Design the large gear that turns the hollow input shaft of a robot's base reducer. The shaft's shoulder is the datum, heights upward in mm.

- Shaft: spigot 106 across that passes right through the gear; six M8 threads in the shoulder on a 122 circle.
- Pinion: 26 teeth, module 2.5, 20 degrees, 162.5 between centres, its teeth from 0 to 22. It comes down from above after the gear is in place.
- A fixed ceiling lies at 24, and nothing may touch it.
- The gear must turn at a quarter of the pinion's speed, up to 750 rpm, with a peak of 460 N m in both directions.
- It runs in grease for the life of the robot. One per robot, 600 robots a year.

A quarter of the speed means 4 × 26 = 104 teeth, 265 mm over the tips. The blank is a plain disc of 16MnCr5, turned, drilled, hobbed and case-hardened. The bore is ground to centre on the spigot, and the flanks are ground after hardening.

The face is 20 mm wide. It lies within the pinion's 22 mm and stays 4 mm below the ceiling. Screw heads on top would use up that gap, so they sit in a recess 140 mm across. The web under them is 11 mm thick and the 8 mm heads end 1 mm below the face.

Friction carries the torque: 6 screws × 15 kN × 0.15 × 0.061 m = 0.82 kN m against 0.46. The upper tips are bevelled by 2.5 mm, because the pinion arrives from there.

The part in FreeCAD (millimetres):

```python
"""Wheel 1."""

import math
import FreeCAD as App
import Part
from FreeCAD import Vector

CLEAR = {3: 3.4, 4: 4.5, 5: 5.5, 6: 6.6, 8: 9, 10: 11, 12: 13.5, 16: 18}  # ISO 273, medium; M16 takes the whole-number drill
HEAD = {3: (5.5, 2.5), 4: (7, 3), 5: (8.5, 4), 6: (10, 5), 8: (13, 6), 10: (16, 8), 12: (18, 10), 16: (24, 14)}  # across, key
LEAD = 0.8  # lead-in of every seat and spigot
BEARING1 = (100, 125, 13)
BACKLASH = 0.08  # off each gear. A gear grinder finishes the hardened flanks to ISO 1328 grade 6; they are drawn at that finished size, and the hob leaves stock on them for grinding
WHEEL1_SCREWS = (122, 6, 8)

module, teeth, length, bore = 2.5, 104, 20, BEARING1[0] + 6


def polar(radius, angle, z=0):
    return Vector(radius * math.cos(math.radians(angle)), radius * math.sin(math.radians(angle)), z)


def spline(points):
    curve = Part.BSplineCurve()
    curve.interpolate(points)
    return curve.toShape()


def toothed(module, teeth):
    """The outline of a 20 degree involute spur gear with a tooth on +x."""
    pitch, angle = module * teeth / 2, math.radians(20)
    base, root, tip = pitch * math.cos(angle), pitch - 1.25 * module, pitch + module

    def involute(a):
        return math.tan(a) - a

    def half(r):
        return math.degrees((math.pi * module / 2 - BACKLASH) / (2 * pitch) + involute(angle) - involute(math.acos(base / r)))

    radii = [root + (tip - root) * (k / 5) ** 1.5 for k in range(6)]
    step, edges = 360 / teeth, []
    for k in range(teeth):
        middle = k * step
        rising = [polar(r, middle - half(r)) for r in radii]
        falling = [polar(r, middle + half(r)) for r in reversed(radii)]
        edges += [
            spline(rising),
            Part.Arc(rising[-1], polar(tip, middle), falling[0]).toShape(),
            spline(falling),
            Part.Arc(falling[-1], polar(root, middle + step / 2), polar(root, middle + step - half(root))).toShape(),
        ]
    return Part.Face(Part.Wire(edges))


def wheel_recess(length, screws):
    """Radius and floor of the recess that takes the screws' heads."""
    circle, _, d = screws
    return circle / 2 + HEAD[d][0] / 2 + 2.5, length - d - 1


spur = toothed(module, teeth).extrude(Vector(0, 0, length))

# leads the teeth into mesh
tip, lead = module * (teeth + 2) / 2, module
cone = Part.makeCone(tip - lead + length, tip - lead, length)
cone.rotate(Vector(0, 0, 0), Vector(0, 0, 1), 180 / teeth)  # keeps the cone's seam in a tooth gap
spur = spur.common(cone)

# bore with its lead-in
spur = spur.cut(Part.makeCone(bore / 2 + LEAD, bore / 2, LEAD))
spur = spur.cut(Part.makeCylinder(bore / 2, length + 2, Vector(0, 0, -1)))

radius, floor = wheel_recess(length, WHEEL1_SCREWS)
spur = spur.cut(Part.makeCylinder(radius, length - floor + 1, Vector(0, 0, floor)))

# Hub screws
circle, count, d = WHEEL1_SCREWS
for k in range(count):
    spur = spur.cut(Part.makeCylinder(CLEAR[d] / 2, floor + 2, polar(circle / 2, k * 360 / count, -1)))

result = spur
Part.show(result)
```
